Under each motor of a spraying aircraft, something must draw the pod down on its 35 mm arm tube and carry the spray nozzle. Put the datum on the tube's axis below the motor, x outboard and z up: four M4 screws at (-34 and 27, ±21.5) run up into the pod, whose lower face is at z = 3, and pass 190 N of lift to the tube through this piece. The nozzle needs a 13 mm hole at (0, 0) and two M4 threads at (0, ±14) under a flat face for its 42 × 14 mm flange; an M4 screw at (-32, 0) must reach a hole in the tube's underside and keep the pod upright. Expect chemicals to drip on it constantly; 900 a year.

Lift pulls the pod up, so this piece hangs on the four screws and pushes up on the tube's underside. It is milled from 6061-T6 and painted, with the fits masked.

The block is 75 × 52 mm. Two ribs, each 18 mm long, stand in line with the screws and cradle the tube; they are 7.5 mm thick under it. They end at z = -13, which leaves 16 mm to the pod, so the screws always squeeze the tube before the two pieces can touch.

Between the ribs the block is only a 5 mm floor. It doesn't touch the tube, and it gives the nozzle's M4 screws 5 mm of thread. Its flat underside is the nozzle's seat, and the 13 mm hole lets the hose come out with its clip on.

The upright-keeping screw is threaded through the inner rib, which gives it a longer thread than the floor would.

The part in FreeCAD (millimetres):

```python
"""Pod clamp."""

import FreeCAD as App
import Part
from FreeCAD import Vector

TUBE_D = 35
CLEAR = {3: 3.4, 4: 4.5, 5: 5.5, 6: 6.6}  # ISO 273 clearance holes
POD_W = 52
POD_CORNER = 4
CLAMP_AT = [(x, y) for x in (-34, 27) for y in (-21.5, 21.5)]
CAP_X, CAP_Z, CAP_RIB, CAP_RIB_TOP = (-41, 34), (-25, -20), 18, -13
POD_CLOCK_X = -32  # a screw's tip in the tube keeps the motor upright
NOZZLE_X = 0
NOZZLE_HOLE = 13
NOZZLE_SCREWS = [(NOZZLE_X, y) for y in (-14, 14)]  # they keep the jet square to the arm


def block(x0, x1, y0, y1, z0, z1, r=0):
    """A box between these faces, its upright edges rounded by r."""
    box = Part.makeBox(x1 - x0, y1 - y0, z1 - z0, Vector(x0, y0, z0))
    if r:
        upright = [e for e in box.Edges if e.BoundBox.ZLength > (z1 - z0) / 2]
        box = box.makeFillet(r, upright)
    return box


def rounds(axis, d, start, end, *at):
    """Cylinders along an axis from start to end; at: their other two coordinates, in the order x, y, z."""
    if axis == "x":
        return [Part.makeCylinder(d / 2, end - start, Vector(start, y, z), Vector(1, 0, 0)) for y, z in at]
    return [Part.makeCylinder(d / 2, end - start, Vector(x, y, start)) for x, y in at]


part = block(*CAP_X, -POD_W / 2, POD_W / 2, CAP_Z[0], CAP_RIB_TOP, r=POD_CORNER)
part = part.cut(block(CAP_X[0] + CAP_RIB, CAP_X[1] - CAP_RIB, -POD_W, POD_W, CAP_Z[1], 0))

holes = rounds("x", TUBE_D, *CAP_X, (0, 0))
holes += rounds("z", CLEAR[4], CAP_Z[0], 0, *CLAMP_AT)
holes += rounds("z", NOZZLE_HOLE, CAP_Z[0], 0, (NOZZLE_X, 0))
holes += rounds("z", 4, CAP_Z[0], 0, (POD_CLOCK_X, 0), *NOZZLE_SCREWS)
for hole in holes:
    part = part.cut(hole)

result = part.removeSplitter()
Part.show(result)
```
